A small servo motor drives a robot's forearm roll axis by toothed belt, and this part holds the motor and lets the belt be tensioned. The motor has a 60 mm square flange, a 50 mm pilot 3 mm high, four M4 clearance holes on a 70 mm circle and a pulley 44.6 mm across; its axis lies 61.9 mm from the driven axis, adjustable by 2 mm either way. Four M4 threaded standoffs stand 42 mm to each side of the motor's axis, 10 and 26 mm from it toward the driven axis. The part goes in through a round opening of 83 mm radius about the driven axis, with a slot 74 mm wide that reaches out to 98 mm. The motor weighs 1.1 kg, the belt pulls with up to 150 N, and 250 are needed a year.

This is a flat bracket, so I laser-cut it from 6 mm S235 and zinc plate it. Six millimetres gives the M4 motor screws a thread of one and a half diameters without nuts, which nobody could reach in there.

The laser leaves a 48 mm hole, and boring takes it to 50 for the motor's pilot, because a cut edge won't centre a motor. The 44.6 mm pulley passes that bore, so the motor can be drawn out backwards with its pulley on.

Four slots, 4.5 wide with 4 mm of travel, lie over the standoffs and run parallel to the line between the two axes; that gives the 2 mm each way.

The way in sets the outline. The lower part is 98 mm wide to take in the slots, and its upper corners lie 81 mm from the driven axis, inside the 83 mm opening. Beyond that the plate narrows to 64 mm and ends at 93 mm, so it passes the slot.

The model, in OpenSCAD:

```openscad
// Roll motor plate. The origin lies on the motor's axis, and the driven axis is 61.9 from it toward -y.

$fn = 96;
eps = 0.01;

CLEAR_M4 = 4.5;
LEAD_IN = 0.8;

// AC servo motor 60 frame 200 V 200 W
SMALL_PILOT = 50;
SMALL_CIRCLE = 70;
SMALL_SCREW = 4;

MOTOR_PLATE = 6;
PLATE_EARS = 42;
STANDOFFS = [for (side = [-1, 1], y = [-26, -10]) [side * PLATE_EARS, y]];

CORNER = 4;
SLIDE = 2;  // each way from the middle of a slot


module rim() {
    // outer and hollow corners get the same radius
    offset(r = CORNER) offset(r = -2 * CORNER) offset(delta = CORNER)
        polygon([[-49, -35], [49, -35], [49, 3], [32, 10], [32, 31], [-32, 31], [-32, 10], [-49, 3]]);
}

// Slots for M4 that let a motor slide to tension its belt.
module slots() {
    for (spot = STANDOFFS)
        translate(spot)
            hull()
                for (y = [-SLIDE, SLIDE])
                    translate([0, y]) circle(d = CLEAR_M4);
}

// Places evenly spaced on a circle; they straddle the x axis.
module circle_of(count, d) {
    for (k = [0 : count - 1])
        rotate(180 / count + 360 * k / count)
            translate([d / 2, 0])
                children();
}

// An H7 bore with a lead-in, through the plate.
module seat(d, thickness) {
    r = d / 2;
    rotate_extrude()
        polygon([
            [0, -1],
            [r, -1],
            [r, thickness - LEAD_IN],
            [r + LEAD_IN + 0.5, thickness + 0.5],
            [0, thickness + 0.5]
        ]);
}

difference() {
    linear_extrude(MOTOR_PLATE) rim();

    translate([0, 0, -eps])
        linear_extrude(MOTOR_PLATE + 2 * eps) {
            slots();
            // Motor threads
            circle_of(4, SMALL_CIRCLE) circle(d = SMALL_SCREW);
        }

    // Motor pilot
    seat(SMALL_PILOT, MOTOR_PLATE);
}
```
